- Encloses the last gear pair of a crawler's track drive and ties the axle's bearing housing to the gearbox.
- Datum: the axle's axis and the gearbox face. The gear has 82.5 mm tip radius. The pinion, 28.5 mm, lies 105 mm away at 0 degrees. Gears and shaft ends reach 64.5 mm out.
- A frame plate stands 80 mm from the gearbox; 1.5 mm is kept for a shim.
- The gearbox has M10 threads at 96 mm radius (65, 122, 180, 238, 295 degrees) and at 149 mm (0 degrees). Two 8 mm dowels stand 11 mm out at 96 mm, 94 and 266 degrees.
- The bearing housing has a 95 mm spigot and four M10 bolts at 61 mm radius (45, 135, 225, 315 degrees), from outside.
- Tooth force: 6.3 kN at track slip.
- Grease inside, mud outside. 600 a year.

The case must be closed, stiff and accurate in a few places only, which suits sand-cast iron. It is an open pot, cast floor up, with 1.5 degrees of draft.

Its depth is 78.5 mm, filling the space less the shim. The floor is 12 mm thick, which gives the bearing housing's M10 bolts their thread and still leaves 2 mm over the shaft ends. Inside, the wall follows both gears with about 3 mm round the large one.

The wall is 18 mm at the rim, so the six long bolts pass through it in 11 mm holes and no outside lugs are needed.

Of the 6.3 kN, about 2.2 kN parts the gears and 5.9 kN, at right angles to that, pushes them sideways. One dowel enters a reamed 8.02 mm hole and the other a slot of the same width, with 0.5 mm each way along the line between them. The slot forgives dowel spacing, while its flanks hold the gears' centre distance. Both faces, the 95 mm bore and the dowel seats are machined.

CAD program (FreeCAD, mm):

```python
"""Final drive case. z = 0 is the floor's outer face, at the shim, and z runs toward the gearbox, whose face meets the rim at 78.5."""

import math
import FreeCAD as App
import Part
from FreeCAD import Vector

GUARD_SHEET = 1.52
CLEAR = {6: 6.6, 8: 9, 10: 11, 12: 13.5, 16: 17.5}
DRAFT = 1.5
DOWEL_SEAT, DOWEL_FLOAT, DOWEL_DEPTH = 8.02, 0.5, 12  # a case or cover slips over its first ISO 8734 8 m6 dowel with a reamed hole, and over the second with a slot that has DOWEL_FLOAT each way
MAIN_Y = 165
GEARBOX_HALF = 85
FINAL_MODULE = 3
FINAL_TEETH = (17, 53)
FINAL_CENTRES = FINAL_MODULE * sum(FINAL_TEETH) / 2
FINAL_ROOM, FINAL_WALL, CASE_FLOOR = [(0, 0, 87), (FINAL_CENTRES, 0, 35)], 18, 12
AXLE_SPIGOT = 95
AXLE_BOLT_R = 61
UP = Vector(0, 0, 1)
DOWN = Vector(0, 0, -1)
SIDES = (-1, 1)


def polar(r, angle, about=(0, 0)):
    return about[0] + r * math.cos(math.radians(angle)), about[1] + r * math.sin(math.radians(angle))


def bearing_to(a, b):
    return math.degrees(math.atan2(b[1] - a[1], b[0] - a[0]))


def ring_of(r, count, first=0, about=(0, 0)):
    return [polar(r, first + 360 * k / count, about) for k in range(count)]


def tangents(circles):
    """For circles (x, y, r) in anticlockwise order: the outward direction of the straight that leaves each."""
    return [bearing_to(a, b) - math.degrees(math.acos((a[2] - b[2]) / math.dist(a[:2], b[:2]))) for a, b in zip(circles, [*circles[1:], circles[0]])]


def wraps(circles):
    """The angle through which a belt lies on each circle. A circle with a negative radius bears on the belt's back."""
    leave = tangents(circles)
    return [(leave[k] - leave[k - 1]) % 360 - 360 * (r < 0) for k, (_, _, r) in enumerate(circles)]


def hull(circles, grow=0, z=0):
    """The outline of a belt round circles (x, y, r) in anticlockwise order."""
    leave, edges = tangents(circles), []
    for k, ((x, y, r), sweep) in enumerate(zip(circles, wraps(circles))):
        start, following = leave[k - 1], circles[(k + 1) % len(circles)]
        a, b, c = [Vector(*polar(r + grow, start + sweep * f, (x, y)), z) for f in (0, 0.5, 1)]
        d = Vector(*polar(following[2] + grow, leave[k], following), z)
        edges.append(Part.Arc(a, b, c).toShape())
        edges.append(Part.LineSegment(c, d).toShape())
    return Part.Wire(edges)


def drill(body, d, depth, spots, along=UP):
    return body.cut([Part.makeCylinder(d / 2, depth, Vector(*spot), along) for spot in spots])


def pilot_holes(body, d, depth, spots):
    """Below the reamed depth the drill goes 1 deeper."""
    pilot = round(d - 0.2, 1)
    body = drill(body, pilot, depth + 1, spots, DOWN)
    return body.cut([Part.makeCone(pilot / 2, 0, pilot / 2 / math.tan(math.radians(70)), Vector(x, y, z - depth - 1), DOWN) for x, y, z in spots])


def dowel_slot(first, second):
    """The centres of the ends of the second dowel's slot, which points at the first."""
    return [polar(s * DOWEL_FLOAT, bearing_to(first, second), second) for s in SIDES]


FINAL_BOLT_R = FINAL_ROOM[0][2] + FINAL_WALL / 2
FINAL_BOLTS = [polar(FINAL_BOLT_R, a) for a in (65, 122, 180, 238, 295)] + [(FINAL_CENTRES + FINAL_ROOM[1][2] + FINAL_WALL / 2, 0)]
FINAL_DOWELS = [polar(FINAL_BOLT_R, a) for a in (94, 266)]
AXLE_BOLTS = ring_of(AXLE_BOLT_R, 4, 45)


def gear_case(room, wall, depth):
    """An open iron case with draft, its floor on z = 0. The final drive case is drawn as machined."""
    lean = math.tan(math.radians(DRAFT))
    outside = Part.makeLoft([hull(room, wall + depth * lean), hull(room, wall, depth)], True, True)
    inside = Part.makeLoft([hull(room, -(depth - CASE_FLOOR) * lean, CASE_FLOOR), hull(room, 0, depth)], True, True)
    case = outside.cut(inside)
    return case.makeFillet(4, [edge for edge in case.Edges if abs(edge.CenterOfMass.z - CASE_FLOOR) < 0.01])


FINAL_DEPTH = MAIN_Y - GUARD_SHEET - GEARBOX_HALF


def make_final_drive_case():
    case = gear_case(FINAL_ROOM, FINAL_WALL, FINAL_DEPTH)
    case = drill(case, AXLE_SPIGOT, CASE_FLOOR, [(0, 0)])
    case = drill(case, 10, CASE_FLOOR, AXLE_BOLTS)
    case = drill(case, CLEAR[10], FINAL_DEPTH, FINAL_BOLTS)
    case = drill(case, DOWEL_SEAT, DOWEL_DEPTH, [(*FINAL_DOWELS[0], FINAL_DEPTH)], DOWN)
    ends = [(*p, DOWEL_SEAT / 2) for p in dowel_slot(*FINAL_DOWELS)]
    slot = Part.Face(hull(ends, 0, FINAL_DEPTH - DOWEL_DEPTH)).extrude(Vector(0, 0, DOWEL_DEPTH))
    case = case.cut(slot)  # its flanks hold the gears' centre distance
    return pilot_holes(case, DOWEL_SEAT, DOWEL_DEPTH, [(*p, FINAL_DEPTH) for p in FINAL_DOWELS])


result = make_final_drive_case()
Part.show(result)
```
